- Seals the end of a hollow aluminium suction bar against its end cap.
- Datum: middle of the bar's top edge.
- Bar end: 120 mm wide and 45 mm high, upper corners R6, lower corners R1. Walls are 4 mm around a vacuum chamber. Two open T-slots run out through the same end face, next to the chamber, with 3 mm of metal between.
- Cap: flat aluminium plate, 8 mm thick, with the same outline.
- Four M5 screws at y = ±51 mm, at 9 and 36 mm below the top.
- Vacuum: 0.5 bar at most.
- Air carries wood dust and some oil mist.
- The joint is opened now and then for cleaning.
- 240 a year.

The slots end in the same face as the chamber, with only thin metal between them. A ring-shaped gasket would need narrow strips there that tear and shift. I leave the sheet whole: it covers chamber and slots alike, and the only openings are four 5.5 mm screw holes.

The outline follows the bar's end, so the fitter can see that it lies true and nothing sticks out.

NBR withstands the oil mist, and unlike a liquid sealant it survives opening the joint. At 1 mm thick, it gives 0.2 mm at the screws when the cap is screwed down, a fifth of its thickness. Between the screws, 102 mm apart, the cap bows, and common 60 Shore A sheet would give only about 0.06 mm in the middle. The sheet must therefore be a soft grade, 40 Shore A, which still gives about 0.1 mm there. That is enough to follow a sawn end.

A simple steel-rule die cuts outline and holes in one stroke from sheet.

The model, in CadQuery:

```python
"""Bar gasket, drawn flat: the brief's y runs along x here, and the bar's height along y."""

import cadquery as cq

CLEAR = {4: 4.5, 5: 5.5, 6: 6.6, 8: 9, 10: 11, 12: 13.5, 16: 17.5}  # ISO 273 clearance holes
BAR_W = 120
BAR_H = 45
GASKET_T = 1
BAR_PORTS = [(y, z) for y in (-51, 51) for z in (-9, -36)]


gasket = (
    cq.Workplane("XY")
    .box(BAR_W, BAR_H, GASKET_T, centered=(True, True, False))
    .translate((0, -BAR_H / 2, 0))
    .edges("|Z and <Y")
    .fillet(1)
    .edges("|Z and >Y")
    .fillet(6)
)
ports = cq.Workplane("XY").pushPoints(BAR_PORTS).circle(CLEAR[5] / 2).extrude(GASKET_T)

result = gasket.cut(ports)
```
